A robot's front axle swings on a fixed lengthwise pin. Needed: the block that joins the axle's flat plate to that pin, 1,000 a year, for indoor use. Datum: middle of the block's underside, X forward, in mm.

- The plate below has M4 clearance holes at X ±7, Y ±12, and two 3 mm dowels standing 3 proud at X 0, Y ±12. Dowel pitch may be out by 0.1.
- The pin is 12 across, along X, 11 up. Two bought flanged bushes run on it, one from each end: 14 outside, 9 long overall, flange 20 x 1.
- The pin's collar and end washer stand 30.3 apart. Allow 0.15 of end play at each flange.
- An 8 mm fixed pin, 28 up, reaches 6 into the rear face and must stop the swing at 4 degrees each way, with up to 340 N on it.
- The motors leave 36 of width.
- The pivot carries 50 N, and about 340 N when the stop acts.

What matters is that both bushes line up and stand square to the plate, so I mill the block from 6061-T6 and ream the 14 mm seat right through in one set-up.

The length follows from the pin: 30.3 less two flanges and 0.3 of play is 28. A width of 32 leaves 2 on each side to the motors, and the height is 36.

The stop hole is 10.4 across and 8 deep. Round an 8 mm pin that leaves 1.2 each way, 17 above the pivot: 1.2/17, or 4 degrees. The pin is loose in the hole, so it touches along a line, 5.7 long behind the 0.3 chamfer. At 340 N that is 60 N/mm, and by Hertz (radii 4 and 5.2, steel on aluminium) a band 0.3 wide with a peak of about 250 MPa. 6061-T6 yields at about 275 in plain tension, and under a line contact only from a peak of some 1.6 times that, 440, so the hole holds. Between stop hole and bush seat 4.8 of metal remains.

Four M4 threads, 9 deep, take the plate's screws and pass the bush seat with about 3 to spare. One dowel has a round 3.03 hole; the other has a slot 3.06 wide and 4 long across the block, so a pitch error can't keep it off the plate. Both have a lead-in.

The model, in FreeCAD:

```python
"""Rocker block."""

import FreeCAD as App
import Part
from FreeCAD import Vector

FLOOR_Z = 20  # top of the plate above the ground; the block itself is drawn from z = 0
DOWEL = (3, 6)  # diameter, length; two set the block square on its plate
DOWEL_PITCH = 24
DOWEL_SEATS = (2.97, 3.03)  # reamed: pressed into the plate, sliding in the block
DOWEL_DRILL = 2.8
DOWEL_SLOT_L = 4  # the second dowel of each pair stands in a slot that points at the first
BLOCK_SLOT_W = 3.06  # milled
DOWEL_LEAD = 0.3  # lead-in of the blocks' holes and slots
PIVOT_Z = FLOOR_Z + 11
BLOCK_W = 32
BLOCK_H = 36
ROCKER_BLOCK_L = 28
BLOCK_SCREW_PITCH = (14, 24)
BLOCK_THREAD = (9, 12)  # tapped and drilled depths
BLOCK_DOWEL = (4, 5.5)  # reamed and drilled depths
BUSH = (14, 9, 20, 1)  # flanged composite bush in an H7 seat: outside, length, flange, wall
STOP_HEIGHT = 17
STOP_HOLE = (10.4, 8)  # diameter, depth
SIDES = (-1, 1)


def bores(places, diameter, from_z, to_z):
    return [Part.makeCylinder(diameter / 2, to_z - from_z, Vector(x, y, from_z)) for x, y in places]


BLOCK_SCREWS = [(u * BLOCK_SCREW_PITCH[0] / 2, v * BLOCK_SCREW_PITCH[1] / 2) for u in SIDES for v in SIDES]
BLOCK_DOWELS = [(0, s * DOWEL_PITCH / 2) for s in SIDES]


def slot(place, length, width, depth):
    """A slot along y, from z = 0 up."""
    x, y = place
    r, half = width / 2, (length - width) / 2
    a, b = Vector(x + r, y - half, 0), Vector(x + r, y + half, 0)
    c, d = Vector(x - r, y + half, 0), Vector(x - r, y - half, 0)
    outline = Part.Wire([
        Part.LineSegment(a, b).toShape(),
        Part.Arc(b, Vector(x, y + length / 2, 0), c).toShape(),
        Part.LineSegment(c, d).toShape(),
        Part.Arc(d, Vector(x, y - length / 2, 0), a).toShape(),
    ])
    return Part.Face(outline).extrude(Vector(0, 0, depth))


def block(length):
    """A block that stands on z = 0 with four M4 threads and a hole and a slot for its dowels, for the pivot along x."""
    blank = Part.makeBox(length, BLOCK_W, BLOCK_H, Vector(-length / 2, -BLOCK_W / 2, 0))
    blank = blank.cut(bores(BLOCK_SCREWS, 4, 0, BLOCK_THREAD[0]))
    blank = blank.cut(bores(BLOCK_SCREWS, 3.3, 0, BLOCK_THREAD[1]))
    blank = blank.cut(bores(BLOCK_DOWELS[:1], DOWEL_SEATS[1], 0, BLOCK_DOWEL[0]))
    blank = blank.cut(bores(BLOCK_DOWELS, DOWEL_DRILL, 0, BLOCK_DOWEL[1]))
    wide = DOWEL[0] / 2 + DOWEL_LEAD
    blank = blank.cut(Part.makeCone(wide, wide - 2 * DOWEL_LEAD, 2 * DOWEL_LEAD, Vector(*BLOCK_DOWELS[0], 0)))  # lead-in
    blank = blank.cut(slot(BLOCK_DOWELS[1], DOWEL_SLOT_L, BLOCK_SLOT_W, BLOCK_DOWEL[0])).removeSplitter()
    centre = Vector(*BLOCK_DOWELS[1], 0)
    rim = [e for e in blank.Edges
           if abs(e.CenterOfMass.z) < 1e-4 and e.CenterOfMass.distanceToPoint(centre) < DOWEL_SLOT_L / 2 + 0.1]
    return blank.makeChamfer(DOWEL_LEAD, rim)


def bored(profile, height):
    """A bore along x at that height, from its (x, radius) profile."""
    points = [(profile[0][0], 0), (profile[-1][0], 0), *reversed(profile)]
    points = [Vector(x, 0, height + r) for x, r in points]
    face = Part.Face(Part.makePolygon(points + points[:1]))
    return face.revolve(Vector(0, 0, height), Vector(1, 0, 0), 360)


end, seat, lead, stop = ROCKER_BLOCK_L / 2, BUSH[0] / 2, BUSH[3], STOP_HOLE[0] / 2
piece = block(ROCKER_BLOCK_L)
piece = piece.cut(bored([(-end, seat + lead), (lead - end, seat), (end - lead, seat), (end, seat + lead)], PIVOT_Z - FLOOR_Z))
piece = piece.cut(bored([(-end, stop + 0.3), (0.3 - end, stop), (STOP_HOLE[1] - end, stop)], PIVOT_Z - FLOOR_Z + STOP_HEIGHT))

result = piece.removeSplitter()
Part.show(result)
```
